A coater's vacuum chamber stands on a carrier plate that is level with the console's top. The console's cover has a slot to slide past that plate, and this part hides the slot. 150 a year.

Datum (mm): chamber axis, x rearward, y left, z up from the cover's top.

- Cover: front edge x −117.5; slot from there to x 152, y ±71. It slides out rearward beneath this part.
- Front bezel: ends at x −117.5, 1 higher than the cover.
- Carrier plate: top z 0, x −105 to 150, y ±70.
- Chamber collar: 170 across, clamped down through this part by four M5 screws on a 150 circle, at 45° to x.
- Drives on the collar's underside reach out to radius 61 at this level.
- Cable grommets: x 105, y 0/±24, lips 23 across and 2 high.
- A hollow pillar covers x 91 to 145, y ±40.
- If the pump's rotor seizes, 260 N m about y rocks the collar on this part.

Everything here happens in one plane: cover a slot, pass some drives and cables, and lie clamped under the chamber. A flat sheet does it, 1.5 mm steel DC01, cut by laser and powder-coated against rust.

It measures 282 × 154 mm. That overlaps the slot by 6 mm at each side and 13.5 mm behind, while its front edge stops 1 mm behind the bezel. The cover can still slide out below it, because only the carrier plate holds it.

The round hole is 124 mm across. It clears the drives by 1 mm and leaves 10 mm of metal to the four 5.5 mm screw holes. The sheet therefore lies under the collar at every screw, where a seizing rotor presses one side down with 260/0.106 = 2.5 kN. The sheet takes this in plain compression.

A second opening, 24 × 72 mm, goes round the grommets' lips with 0.5 mm to spare. The pillar stands over it, so it does not show.

CAD program (OpenSCAD, mm):

```openscad
// Deck plate.

$fn = 96;

CLEAR_5 = 5.5;

DECK_PLATE_X = [-116.5, 165.5];
DECK_PLATE_W = 154;
DECK_PLATE_T = 1.5;
DECK_HOLE = 124;
LOOM_X = 105;
LOOM_Y = 24;
COLLAR_SCREWS_D = 150;
COLLAR_SCREWS = 4;

function span(width) = [-width / 2, width / 2];

// A rectangle between two values of x and two of y, with round corners.
module oblong(u, v, radius) {
    translate([u[0] + radius, v[0] + radius])
        offset(r = radius)
            square([u[1] - u[0] - 2 * radius, v[1] - v[0] - 2 * radius]);
}

module circle_of(d, count, start = 0) {
    for (k = [0 : count - 1])
        rotate(start + 360 * k / count)
            translate([d / 2, 0])
                children();
}

linear_extrude(DECK_PLATE_T)
    difference() {
        oblong(DECK_PLATE_X, span(DECK_PLATE_W), 1);
        circle(d = DECK_HOLE, $fn = 192);
        translate([LOOM_X, 0])
            oblong(span(LOOM_Y), span(3 * LOOM_Y), 10);  // round the grommets
        circle_of(COLLAR_SCREWS_D, COLLAR_SCREWS, 45)
            circle(d = CLEAR_5);
    }
```
